- Folding arm that carries one motor of a toy quadcopter. Datum: hinge axis, heights from the floor, mm.
- Hinge: post 2.9 across with a 3.9 seat at z 17.7; a cap lies above at z 21.9.
- Folds 90° anticlockwise by hand. A sprung leaf, 155° anticlockwise from the open arm, 3 from the axis, tip z 17.8, must hold it at both ends.
- Motor: 6 across, z 10.4 to 24.4, axis 16 from the hinge, shaft up. Thrust 0.12 N upward. Propeller hub 3.1 across from z 24.9.
- A plug closes the motor's seat from below at z 7.8.
- Two 0.4 leads run from the motor's base to the hinge.
- Folded, the next arm's motor axis is 11 away.
- A guard's upright tongue, 2 wide, slides in on the outer side.
- 5 N sideways at the motor, against a stop 3 from the hinge.
- 400,000 a year.

The 11 mm between folded motors keeps the tube slim: 7.6 mm outside, with a wall under 0.6 mm at its lower end. PA6 fills that in an injection mould and is tough in a crash.

- **Motor seat:** thrust pulls upward, so the motor goes in from below against a lip with a 5.4 mm mouth. Four crush ribs grip the can, because the bore needs draft.
- **Bar:** a channel 5 mm wide and 4 mm high with 0.9 mm walls. At the stop, 5 N × 13 mm over a section modulus of 13 mm³ is 5 MPa.
- **Leads:** they rise in a rib beside the tube and run in the channel, where a slotted web pinches them. One side core opens this way.
- **Hinge:** the 3.1 mm bore leaves 0.2 mm of play, which also covers nylon's swelling.
- **Cam:** it points to 110°, so its two 45° flanks meet the leaf at the two ends of travel.
- **Guard:** two fins of 4.7 mm radius form the slot and stay inside the 5.5 mm half-distance.

The part in FreeCAD (millimetres):

```python
"""Arm CCW."""

import math
import FreeCAD as App
import Part
from FreeCAD import Vector

WALL = 0.9
DRAFT = 1
RIB_DRAFT = 0.6
GAP = 0.1
FOLD = 90
ARM_LENGTH = 16
POST_D = 2.9
HINGE_PLAY = 0.2  # of the arm's ring, across the post and along it
FINGER_ANGLE = 155
CAM_R, CAM_WIDTH, CAM_HEIGHT, CAM_LEAD_IN = 3.6, 4.35, 1.2, 20  # with the hinge's play taken up, it bends the leaf 0.45 between the stops and 0.17 at each
ARM_WIDTH, ARM_Z, ARM_TOP, RIDGE_Z, ARM_BEVEL = 5, 17.7, 21.7, 19.7, 3
RING_WALL = 0.8  # from the post to the channel; the hinge's play leaves the ring itself 0.7 there
RING_RIB_D, RING_RIB_CIRCLE_R, RING_RIB_ANGLES = 0.9, 2.35, (82, 108)
LEAD_GRIP_U, LEAD_GRIP_SLOT, LEAD_GRIP_Z = 6.5, 0.7, (18.3, 19.9)  # a slotted web pinches the two leads in the channel
POD_D, POD_Z, POD_TOP, POD_MOUTH_D = 7.6, 7.8, 25.2, 5.4
POD_RIB_WIDTH, POD_RIB_R = 3.2, 5.1
WIRE_WAY, WIRE_WAY_R = 1.3, 4.1  # inside the rib
WINDOW_Z, WINDOW_HEIGHT = 19.1, 2
MOUNT_WIDTH, MOUNT_SLOT, MOUNT_R, MOUNT_Z, MOUNT_TOP = 4.1, 2.3, 4.7, 16.8, 24
GRIP_LENGTH, BORE_MOUTH_D, MOTOR_PRESS = 2.8, 6.22, 0.04
CRUSH, CRUSH_RIB_WIDTH = 0.2, 0.8  # pointed ribs stand this much too tight across a seat
MOTOR_D, MOTOR_LENGTH, MOTOR_TOP = 6, 14, 24.4
MOTOR_Z = MOTOR_TOP - MOTOR_LENGTH
ORIGIN, Z_AXIS = Vector(0, 0, 0), Vector(0, 0, 1)


def tan(degrees):
    return math.tan(math.radians(degrees))


def polygon(points):
    """A closed wire through the points."""
    return Part.makePolygon(points + [points[0]])


def rib(x0, x1, y0, y1, z0, z1, draft=RIB_DRAFT):
    """A block that has these sizes at z0 and narrows toward z1."""
    ends = []
    for z, inset in ((z0, 0), (z1, abs(z1 - z0) * tan(draft))):
        left, right, front, back = x0 + inset, x1 - inset, y0 + inset, y1 - inset
        ends.append(polygon([Vector(left, front, z), Vector(right, front, z), Vector(right, back, z), Vector(left, back, z)]))
    return Part.makeLoft(ends, True, True)


def turned(*outline):
    """A solid of revolution about z from (radius, z) points."""
    profile = Part.Face(polygon([Vector(r, 0, z) for r, z in outline]))
    return profile.revolve(ORIGIN, Z_AXIS, 360)


def pointed_rib(tip, back, start, end, width=CRUSH_RIB_WIDTH):
    """An upright crush rib on the +x side of a seat, with a lead-in at its start."""
    side = [(back, start), (tip, start + math.copysign(width, end - start)), (tip, end), (back, end)]
    crush = Part.Face(polygon([Vector(x, -width / 2, z) for x, z in side])).extrude(Vector(0, width, 0))
    point = [(tip, 0), (back, width / 2), (back, -width / 2)]
    return crush.common(Part.Face(polygon([Vector(x, y, start) for x, y in point])).extrude(Vector(0, 0, end - start)))


def pod_r(z):
    return POD_D / 2 - abs(z - RIDGE_Z) * tan(RIB_DRAFT)


def bore_r(z):
    share = (z - POD_Z) / (MOTOR_TOP - GRIP_LENGTH - POD_Z)
    return (BORE_MOUTH_D + (MOTOR_D - MOTOR_PRESS - BORE_MOUTH_D) * share) / 2


def pod_window(reach=MOUNT_R + 1):
    """One side core opens the pod's outer wall and the wire way into the arm; tweezers guide the leads through both."""
    cores = []
    for width, depth, height in ((WIRE_WAY - 0.2, reach + POD_RIB_R + 1, WINDOW_HEIGHT), (MOUNT_SLOT - 0.4, reach - 2, WINDOW_HEIGHT + 2 * GAP)):
        ends = []
        for x, grow in ((ARM_LENGTH + reach, depth * tan(RIB_DRAFT)), (ARM_LENGTH + reach - depth, 0)):
            y = width / 2 + grow
            low, high = WINDOW_Z - height / 2 - grow, WINDOW_Z + height / 2 + grow
            ends.append(polygon([Vector(x, -y, low), Vector(x, y, low), Vector(x, y, high), Vector(x, -y, high)]))
        cores.append(Part.makeLoft(ends, True, True))
    return cores[0].fuse(cores[1])


def pod_rib_outline(z):
    """The wire rib's section at z, with rounded outer corners; its inner end lies in the bore."""
    inset = abs(z - RIDGE_Z) * tan(RIB_DRAFT)
    x, y, r = inset - POD_RIB_R, POD_RIB_WIDTH / 2 - inset, 0.6 - inset
    mid = r * (1 - math.sqrt(0.5))
    return Part.Wire([s.toShape() for s in (
        Part.LineSegment(Vector(-1, y, z), Vector(x + r, y, z)),
        Part.Arc(Vector(x + r, y, z), Vector(x + mid, y - mid, z), Vector(x, y - r, z)),
        Part.LineSegment(Vector(x, y - r, z), Vector(x, r - y, z)),
        Part.Arc(Vector(x, r - y, z), Vector(x + mid, mid - y, z), Vector(x + r, -y, z)),
        Part.LineSegment(Vector(x + r, -y, z), Vector(-1, -y, z)),
        Part.LineSegment(Vector(-1, -y, z), Vector(-1, y, z)),
    )])


def pod_outside():
    """Tube, wire rib and guard mount, about the motor's axis."""
    mount = turned((0, MOUNT_Z), (MOUNT_R - 0.15, MOUNT_Z), (MOUNT_R, RIDGE_Z), (pod_r(MOUNT_TOP) - GAP, MOUNT_TOP), (0, MOUNT_TOP))
    cheeks = [rib(1, 2 * MOUNT_R, -MOUNT_WIDTH / 2, MOUNT_WIDTH / 2, RIDGE_Z, z, DRAFT) for z in (POD_Z, POD_TOP)]
    mount = mount.common(cheeks[0].fuse(cheeks[1]))
    mount = mount.cut(rib(0, 2 * MOUNT_R, -MOUNT_SLOT / 2, MOUNT_SLOT / 2, POD_TOP, MOUNT_Z + 1))

    tube = turned((0, POD_Z), *[(pod_r(z), z) for z in (POD_Z, RIDGE_Z, POD_TOP)], (0, POD_TOP))
    rim = [e for e in tube.Edges if isinstance(e.Curve, Part.Circle) and e.BoundBox.ZMin > POD_TOP - 0.01]
    tube = tube.makeFillet(0.3, rim)
    wire_rib = Part.makeLoft([pod_rib_outline(z) for z in (POD_Z, RIDGE_Z, POD_TOP)], True, True)
    return tube.fuse(wire_rib).fuse(mount).removeSplitter()


def pod_bore():
    """The motor's seat under the lip, and the wire way beside it."""
    r, mouth = (MOTOR_D - MOTOR_PRESS) / 2, POD_MOUTH_D / 2
    bore = turned((0, POD_Z), (bore_r(POD_Z) + GAP, POD_Z), (bore_r(POD_Z + 0.3), POD_Z + 0.3), (r, MOTOR_TOP - GRIP_LENGTH), (r, MOTOR_TOP), (mouth, MOTOR_TOP), (mouth, POD_TOP), (0, POD_TOP))
    wire_way = rib(-WIRE_WAY_R - GAP, -1, -WIRE_WAY / 2 - GAP, WIRE_WAY / 2 + GAP, POD_Z, WINDOW_Z + WINDOW_HEIGHT / 2 + 0.3)
    return bore.fuse(wire_way).removeSplitter()


def crush_rib():
    """Grips the motor's can without draft."""
    return pointed_rib((MOTOR_D - CRUSH) / 2, BORE_MOUTH_D / 2 + GAP, MOTOR_Z + GAP, MOTOR_TOP + GAP)


def ring_bore():
    """It has the same draft as the post."""
    r = (POST_D + HINGE_PLAY) / 2
    return turned((0, ARM_Z), (r + 0.12, ARM_Z), (r + 0.018, ARM_Z + 0.2), (r - 0.02, ARM_TOP), (0, ARM_TOP))


def detent_cam():
    """Its two flanks lie at 45 degrees to the leaf at the two stops."""
    cam = Part.makeCone(CAM_R, CAM_R - CAM_HEIGHT * tan(CAM_LEAD_IN), CAM_HEIGHT, Vector(0, 0, ARM_Z))
    cam = cam.common(rib(0, ARM_WIDTH, -CAM_WIDTH / 2, CAM_WIDTH / 2, ARM_Z, ARM_Z + CAM_HEIGHT, CAM_LEAD_IN))
    return cam.rotated(ORIGIN, Z_AXIS, FINGER_ANGLE - FOLD / 2)


def arm_groove():
    """The channel under the bar, with the web that grips the leads."""
    half, ring, slot = ARM_WIDTH / 2, POST_D / 2 + RING_WALL, LEAD_GRIP_SLOT / 2
    low, high = LEAD_GRIP_Z
    web = rib(LEAD_GRIP_U - WALL / 2, LEAD_GRIP_U + WALL / 2, -half, half, ARM_TOP, low, DRAFT)
    side = [(slot + 0.5, low), (slot + 0.01, low + 0.5), (slot - 0.01, high)]
    outline = side + [(-v, z) for v, z in side[::-1]]
    web = web.cut(Part.Face(polygon([Vector(0, v, z) for v, z in outline])).extrude(Vector(ARM_LENGTH, 0, 0)))
    groove = rib(1, ARM_LENGTH - POD_RIB_R, WALL - half, half - WALL, ARM_Z, ARM_TOP - WALL, DRAFT)
    groove = groove.cut(turned((0, ARM_Z), (ring, ARM_Z), (ring + GAP, ARM_TOP), (0, ARM_TOP)))
    return groove.cut(web)


def bar_outline(r, z):
    """A slot from the hinge's axis to the motor's axis."""
    return Part.Wire([s.toShape() for s in (
        Part.Arc(Vector(0, r, z), Vector(-r, 0, z), Vector(0, -r, z)),
        Part.LineSegment(Vector(0, -r, z), Vector(ARM_LENGTH, -r, z)),
        Part.Arc(Vector(ARM_LENGTH, -r, z), Vector(ARM_LENGTH + r, 0, z), Vector(ARM_LENGTH, r, z)),
        Part.LineSegment(Vector(ARM_LENGTH, r, z), Vector(0, r, z)),
    )])


def make_arm_ccw(side_holes=True):
    """Front left and rear right."""
    half, chamfer, bevel = ARM_WIDTH / 2, 0.2, math.radians(ARM_BEVEL)
    top = half - (ARM_TOP - RIDGE_Z) * tan(ARM_BEVEL)
    arm = Part.makeLoft([
        bar_outline(half, ARM_Z),
        bar_outline(half, RIDGE_Z),
        bar_outline(top + chamfer * math.sin(bevel), ARM_TOP - chamfer * math.cos(bevel)),
        bar_outline(top - chamfer, ARM_TOP),
    ], True, True)
    arm = arm.fuse(detent_cam()).removeSplitter()
    for angle in RING_RIB_ANGLES:
        a = math.radians(angle)
        foot = Vector(RING_RIB_CIRCLE_R * math.cos(a), RING_RIB_CIRCLE_R * math.sin(a), ARM_Z)
        arm = arm.fuse(Part.makeCone(RING_RIB_D / 2, RING_RIB_D / 2 - GAP / 2, ARM_TOP - ARM_Z - 0.3, foot))
    arm = arm.removeSplitter()

    motor_axis = Vector(ARM_LENGTH, 0, 0)
    arm = arm.fuse(pod_outside().translated(motor_axis)).removeSplitter()
    arm = arm.cut(pod_bore().translated(motor_axis))
    for angle in (45, 135, 225, 315):
        arm = arm.fuse(crush_rib().rotated(ORIGIN, Z_AXIS, angle).translated(motor_axis))
    arm = arm.removeSplitter()

    arm = arm.cut(ring_bore())
    arm = arm.cut(arm_groove())
    if side_holes:
        arm = arm.cut(pod_window())
    return arm.removeSplitter()


result = make_arm_ccw()
Part.show(result)
```
